An artificial finger swivels on a printed plate worn on the hand. This piece anchors its M3 x 6 screw and serves as the swivel's fixed axle.

- Datum: the floor of a hexagon pocket under the plate, 9.2 mm across flats, with a 5.1 mm hole through the plate.
- A plain bush with a 5.1 mm bore turns on this piece by 10 degrees each way.
- The screw carries a washer 0.8 mm thick and 9 mm across. It must seat on this piece 7.6 mm above the datum, so that full tightening never pinches the bush.
- Pull along the axis: up to 200 N.
- A felt pad and skin lie directly underneath, so little may stand below the datum.
- Sweat.
- 120 a year.

The screw has to be fully tight while the bush stays free, so the washer must land on metal. A 5 mm stem, 7.6 mm long, gives it that seat and leaves 0.1 mm of play in the bush.

The head is a hexagon 9 mm across flats, which the pocket holds against turning. It is only 1 mm thick, to stay clear of the skin. It bears on about 50 mm² of plastic: 200 N / 50 mm² = 4 MPa.

The M3 thread runs right through. With a 0.8 mm washer, the 6 mm screw engages 5.2 mm of it. Stainless 303 cuts cleanly, but its sulphur lets sweat pit it and draw out nickel, and skin lies just under the felt. The piece must therefore be of stainless 316L, which resists sweat better; it cuts more slowly, which matters little at 120 a year. Hexagon bar brings the flats with it, so the piece is turned and tapped.

CAD program (build123d, mm):

```python
"""Swivel nut. Its hexagon lies in a pocket under the plate; the screw's washer seats on the end of its stem."""

from build123d import *

M3 = 3.0
JOURNAL_EDGE = 0.1
DISC_T = 6.5
DISH_DEPTH = 2.8
STEM_D, STEM_AF, STEM_FLANGE, SEAT_FLOOR = 5, 9, 1, 2.3
BUSH_FLANGE_T = 0.8
THRUST_T = 0.8
DISH_FLOOR = DISC_T - DISH_DEPTH
STEM = SEAT_FLOOR + THRUST_T + DISH_FLOOR + BUSH_FLANGE_T

with BuildPart() as nut:
    with BuildSketch():
        RegularPolygon(STEM_AF / 2, 6, major_radius=False)
    extrude(amount=-STEM_FLANGE)
    Cylinder(STEM_D / 2, STEM, align=(Align.CENTER, Align.CENTER, Align.MIN))
    chamfer(nut.edges().sort_by(Axis.Z)[-1], JOURNAL_EDGE)
    Hole(M3 / 2)

result = nut.part
```
